- Lower end of a drone's leg: spreads the landing load from a thin tube onto a rubber pad.
- The leg is a glass-epoxy tube, 40 mm outside with a 1.5 mm wall, upright and cut square.
- The pad is 44 mm across, with a 10 mm hole in the middle. It is fixed to the foot's flat underside, which is the datum.
- Air and water must be able to leave the tube through the pad's hole.
- Load: 1.4 kN upward at a touchdown of 0.5 m/s.
- Wet ground, grit and knocks.
- 400 a year.

The part is round throughout, so it is turned from 6061-T6 bar, faced on the sole in a second chucking, and anodised against wet ground.

The tube's end stands on a 3 mm sole, so the landing load doesn't rely on glue. The pad presses on the sole with 1,400 / 1,442 mm² = 0.97 MPa. For a plate held at 18.5 mm radius, 1.24 × 0.97 × (18.5 / 3)² gives 46 MPa, and about twice that at the hole's edge, well under the alloy's yield.

A cup round the tube keeps it centred and carries the bond. Its bore is 40.2 mm, for a 0.1 mm glue line, with a 0.5 mm lead-in, and it is 12 mm deep. At 46 mm outside, the foot covers the whole pad and leaves a 2.9 mm wall. A groove, 3 mm wide and 1 mm deep, runs round the outside and leaves 1.9 mm of wall behind it. The 10 mm vent matches the pad's hole.

The model, in CadQuery:

```python
"""Foot."""

import cadquery as cq

GLUE = 0.1  # bond line
LEAD_IN = 0.5
LEG_D = 40
FOOT_D = 46
FOOT_H = 15
FOOT_SOLE = 3
FOOT_GROOVE = (3, 1)
FOOT_GROOVE_Z = 2
LEG_VENT = 10  # lets air and water out of the leg

r, bore, (wide, deep) = FOOT_D / 2, LEG_D / 2 + GLUE, FOOT_GROOVE
foot = (
    cq.Workplane("XZ")
    .polyline([
        (0, 0), (r - 1, 0), (r, 1), (r, FOOT_GROOVE_Z), (r - deep, FOOT_GROOVE_Z),
        (r - deep, FOOT_GROOVE_Z + wide), (r, FOOT_GROOVE_Z + wide), (r, FOOT_H - 1), (r - 1, FOOT_H),
        (bore + LEAD_IN, FOOT_H), (bore, FOOT_H - LEAD_IN), (bore, FOOT_SOLE), (0, FOOT_SOLE),
    ])
    .close()
    .revolve(360, (0, 0), (0, 1))
    .faces("<Z")
    .workplane(origin=(0, 0, 0))
    .hole(LEG_VENT)
)

result = foot
```
